Link between a lift's counterweight and its belt; 12 a year.

- Datum: the top face of the counterweight's upper end plate (z = 0) and the belt's vertical line of pull (y = 0, positive to the rear).
- The end plate is steel and reaches to y = 90.
- A steel pin carries the belt's anchor. Its 60 mm boss meets this part at y = 60.5, and a pilot of 29.9 mm, 6 mm long, enters it. The pin is joined permanently.
- The anchor's lower end is round, with a 45 mm radius about the pin. It must turn freely above the end plate while it is lined up.
- Pull: allow 5.7 kN upward for emergency stops, acting at y = 0.

The pull doesn't pass through the lug but 60 to 80 mm in front of it, so bending sizes the part. I make it an upright plate of S355, 120 mm wide and 20 mm thick, laser-cut and welded to the end plate. It stands from y = 60.5 to 80.5, which leaves 9.5 mm for the rear weld.

The moment about the plate's middle is 5,700 x 0.0705 = 402 Nm. Beside the pin hole 89.7 mm of width remains, with a modulus of 89.7 x 20² / 6 = 5,980 mm³: 67 MPa, plus 3 MPa of plain tension.

The hole's centre is 65 mm up, so the anchor's round end clears the end plate by 20 mm. The hole is 30.3 mm wide, an easy fit for the pilot, and goes right through, so the pin can be welded from behind as well as round its boss. The upper corners are rounded to 45 mm.

The part in FreeCAD (millimetres):

```python
"""Weight lug, drawn lying flat: Y is the height above the end plate (the brief's z), and Z runs forward from the rear face at the brief's y = 80.5."""

import FreeCAD as App
import Part
from FreeCAD import Vector

PIN_D = 30
ANCHOR_R = 45
HANG_W, HANG_T, HANG_Z = 120, 20, 65

height = HANG_Z + ANCHOR_R
lug = Part.makeBox(HANG_W, height, HANG_T, Vector(-HANG_W / 2, 0, 0))

# Upright edges at the two top corners
corners = [
    e for e in lug.Edges
    if abs(e.CenterOfMass.y - height) < 0.01
    and abs(e.CenterOfMass.z - HANG_T / 2) < 0.01
]
lug = lug.makeFillet(ANCHOR_R, corners)

pin_hole = Part.makeCylinder((PIN_D + 0.3) / 2, HANG_T + 2, Vector(0, HANG_Z, -1))
result = lug.cut(pin_hole)
Part.show(result)
```
